- Job: a non-return valve under the floor of a pool robot. It stays shut while the pump sucks, and lets the water out when the robot is lifted from the pool.
- Datum: the middle of a row of three screw bosses in the flat underside of the floor. They stand at x = −50, 0 and 50 mm and take 2.9 mm screws.
- Openings to close: five, each 21 mm along x and 13 mm along y, at 25 mm pitch and centred on x = 0. They lie from y = 7 to y = 20 mm.
- Suction: up to 5.5 kPa, upward.
- Water to let out: up to 150 mm deep above the floor, falling to nothing.
- Below: the pool floor, at least 17 mm away.
- Chlorinated water, sand, 5 to 35 °C.
- 60,000 a year.

The flap must bend under a little water and yet bridge the openings under suction. A flat rubber sheet does both and is its own hinge, so no pin can jam with sand. EPDM stands chlorinated water. A flat shape with three holes needs only a steel-rule die.

The sheet is 130 × 31 mm and 1.5 mm thick. It overlaps the openings by 4.5 mm at the ends and 5 mm at the free edge. At 5.5 kPa it bows less than 1 mm into a 13 mm opening, taking a rubber modulus of 5 MPa.

With 150 mm of water the load is 1.5 kPa × 1,365 mm² = 2 N. That acts 13.5 mm from the screw line and folds the flap wide open. The three 3.2 mm holes clear the screws, and the corners are rounded to 4 mm.

CAD program (CadQuery, mm):

```python
"""Drain flap. The suction holds it shut; out of the pool the water's weight opens it. z = 0 is its lower face; the upper one, at z = 1.5, lies against the floor."""

import cadquery as cq

SCREWS = {2.9: (6.4, 2.3, 3.2), 3.5: (7.6, 2.8, 3.9), 4.2: (9, 3.4, 4.6)}  # tapping screw: boss, pilot hole, clearance hole
DRAIN = (21, 13)
DRAIN_PITCH = 25
DRAIN_WINDOWS = 5

FLAP_T = 1.5


def flap(x0, x1, y0, y1, r, screws):
    return (
        cq.Workplane("XY", origin=(x0, y0, 0))
        .box(x1 - x0, y1 - y0, FLAP_T, centered=False)
        .edges("|Z")
        .fillet(r)
        .faces(">Z")
        .workplane(origin=(0, 0, 0))
        .pushPoints(screws)
        .hole(SCREWS[2.9][2])
    )


DRAIN_XS = [DRAIN_PITCH * (k - DRAIN_WINDOWS // 2) for k in range(DRAIN_WINDOWS)]

result = flap(DRAIN_XS[0] - 15, DRAIN_XS[-1] + 15, -6, DRAIN[1] + 12, 4, [(x, 0) for x in DRAIN_XS[::2]])
```
